- Dark, mirror-like face of a robot-head desk vacuum; two blue lamps show through it as eyes.
- Datum: the white dome's rim, z = 0, on the dome's axis; +X forward.
- It must lie flush with the dome's skin: an ellipse about Z, half axes 40.2 and 35 mm, centre at z = −7.
- Its seat is a recess 1.55 mm deep, ahead of an arc of radius 165 that crosses the centre line at x = 14.1 and runs down to the rim.
- The dome offers three 2.2 mm holes along Z at (22, 0) and (22, ±20). Their inner faces are at z = 16.4, 8.2 and 8.2.
- Lamps: 3 mm round, at (27.8, ±11.5), pointing up. Flanges 3.8 mm, tops at z = 11.4; tips at z = 15.6. They stand on the body below, can shift slightly, and must not light the dome from inside. The dome has holes round them that widen upward from 7.0 to 7.4 mm.
- Handled daily, indoors. 50,000 a year.

A face that is handled daily has to stay glossy and hold without visible fixings. I mould it in black PC, 1.5 mm thick, from a mirror-polished cavity. Bare PC scratches easily and would dull in daily use, so the outer face gets a UV-cured hard coat, about 0.01 mm thick, before the visor is staked. The pegs are masked meanwhile, because a cured coat doesn't melt. In the 1.55 mm recess the visor lies flush to 0.05 mm. It keeps 0.2 mm from the recess's upper edge and 0.1 mm above the rim, and the two lower tips are rounded to 1.8 mm.

Three pegs, 3 mm outside with a 1.9 mm bore, pass the dome's holes. A hot tip with a centre pin melts them to heads 4.5 mm across and 0.9 high, and keeps the bore open. Each needs 0.9 × (4.5² − 1.9²) / (3² − 1.9²) = 2.8 mm of peg beyond the hole. All pegs run along Z, so the part leaves the tool with a straight pull.

The pegs are hollow so that they don't show. A solid 2 mm peg would suit the dome's 2.2 mm holes, but it is 2.1 mm thick at the root, on a wall of 1.5 mm, and leaves a sink mark in the mirror finish. The bore runs up to the wall and leaves 0.6 to 0.7 mm at the root, under half of the wall. I ask the dome's designer to widen the three holes from 2.2 to 3.2 mm; until then the pegs don't go in.

A tube of 5.6 mm hangs round each lamp to z = 9.6, below the flange's top, and shuts its light in. Its bore is 4.4 mm round the flange and runs on up to the wall's inner face. Above z = 11.6 three ribs in the bore, 3.4 mm across their inner edges, centre the 3 mm lamp under a hole through the wall that tapers to about 3.3 mm.

The ribs are there so that the tubes don't show either. A 6.4 mm tube that narrows to the lamp's own hole is simpler, but it is (6.6 − 3.4) / 2 = 1.6 mm thick at the root, and leaves a sink mark round the eye. With the open bore the tube has about 0.7 mm at the root, and the ribs have no more.

CAD program (CadQuery, mm):

```python
"""Visor, with its pegs melted to heads; staked = False gives it as moulded."""

import math
import cadquery as cq

DOME_H = 27
DRAFT = 1
SLIGHT_DRAFT = 0.6
SKIN_A, SKIN_B, SKIN_DROP = 40.2, 35, 7  # half axes of the skin's ellipse, and its centre under the rim
FACE_X, FACE_R, VISOR_GAP, VISOR_TIP, VISOR_EDGE = 14.1, 165, 0.2, 1.8, 0.4
VISOR_T = 1.5  # without the hard coat on the outer face, about 0.01
VISOR_LIFT = 0.1
EYES = [(27.8, 11.5), (27.8, -11.5)]
EYE_HOLE = 3.3
EYE_SEAT, EYE_HOLE_L, EYE_TUBE_D, EYE_TUBE_Z, EYE_BORE = 11.6, 7, 5.6, 9.6, 4.4  # sockets that close over the lamps
EYE_RIB = 0.6  # ribs that centre the lamps
STAKES = [(22, 0, 16.4), (22, 20, 8.2), (22, -20, 8.2)]  # x, y and the level of the head
STAKE_D = 3
STAKE_BORE = 1.9
STAKE_HEAD_D = 4.5
STAKE_HEAD_H = 0.9


def lean(height, angle=DRAFT):
    """How far a drafted wall of that height leans."""
    return height * math.tan(math.radians(angle))


def turned(*profile):
    """A body of revolution about Z from (radius, z) corners."""
    return cq.Workplane("XZ").polyline(profile).close().revolve(360, (0, 0, 0), (0, 1, 0))


def pin(diameter, tip, root, angle=DRAFT):
    """A drafted boss or core pin that has this diameter at level tip and grows toward level root."""
    return turned((0, tip), (diameter / 2, tip), (diameter / 2 + lean(abs(root - tip), angle), root), (0, root))


def bore(diameter):
    """A long core pin that has this diameter at z = 0 and narrows upward."""
    return pin(diameter - 2 * lean(DOME_H, SLIGHT_DRAFT), DOME_H, -DOME_H, SLIGHT_DRAFT)


def skin(depth=0.0, below=0.0):
    """The head's solid form, so far under its skin, carried on so far below the rim."""
    a, b, top = SKIN_A - depth, SKIN_B - depth, DOME_H - depth
    start = math.asin((SKIN_DROP - below) / b)
    end = math.asin((SKIN_DROP + top) / b)
    return (
        cq.Workplane("YZ")
        .moveTo(0, -below)
        .lineTo(a * math.cos(start), -below)
        .ellipseArc(a, b, math.degrees(start), math.degrees(end))
        .lineTo(0, top)
        .close()
        .revolve(360, (0, 0, 0), (0, 1, 0))
    )


def face_zone(grow=0.0):
    """All that lies ahead of the visor's upper edge, moved back by grow."""
    low, high = FACE_R + grow - lean(DOME_H), FACE_R + grow + lean(4)
    zone = turned((0, -2), (low, -2), (high, DOME_H + 2), (0, DOME_H + 2))
    return zone.translate((FACE_X + FACE_R, 0, 0))


staked = True

inside = cq.Workplane("XY")
for x, y in EYES:
    inside = inside.union(pin(EYE_TUBE_D, EYE_TUBE_Z, DOME_H, SLIGHT_DRAFT).translate((x, y, 0)))
# Each peg is melted down to a head of its own volume
if staked:
    head_d, head_h = STAKE_HEAD_D, STAKE_HEAD_H
else:
    head_d = STAKE_D
    head_h = STAKE_HEAD_H * (STAKE_HEAD_D**2 - STAKE_BORE**2) / (STAKE_D**2 - STAKE_BORE**2)
for x, y, level in STAKES:
    head = cq.Workplane("XY", origin=(x, y, level)).circle(head_d / 2).extrude(-head_h)
    inside = inside.union(pin(STAKE_D, level, DOME_H, SLIGHT_DRAFT).translate((x, y, 0))).union(head)
# Pegs and tubes are hollow up to the visor's wall, so that their roots leave no sink marks
for x, y, level in STAKES:
    inside = inside.cut(bore(STAKE_BORE).translate((x, y, level)))
for x, y in EYES:
    inside = inside.cut(bore(EYE_BORE).translate((x, y, EYE_SEAT)))
# Three ribs in each tube; the lamp's hole trims their inner edges
rib_l = EYE_BORE - EYE_HOLE
for x, y in EYES:
    ribs = (
        cq.Workplane("XY", origin=(x, y, EYE_SEAT))
        .polarArray((EYE_TUBE_D + EYE_BORE) / 4 - rib_l / 2, 180, 360, 3)
        .rect(rib_l, EYE_RIB)
        .extrude(EYE_HOLE_L, taper=-SLIGHT_DRAFT)
    )
    inside = inside.union(ribs)
inside = inside.intersect(skin(VISOR_T / 2))

visor = skin(0, VISOR_EDGE).intersect(face_zone(-VISOR_GAP)).cut(skin(VISOR_T, 1))
visor = visor.faces("<Z").edges("<X").fillet(VISOR_TIP)
visor = visor.edges(">Z").fillet(VISOR_EDGE)
visor = visor.cut(cq.Workplane("XY", origin=(0, 0, VISOR_LIFT)).rect(100, 100).extrude(-10))
visor = visor.union(inside)
for x, y in EYES:
    visor = visor.cut(pin(EYE_HOLE, EYE_HOLE_L, -EYE_SEAT, SLIGHT_DRAFT).translate((x, y, EYE_SEAT)))

result = visor
```
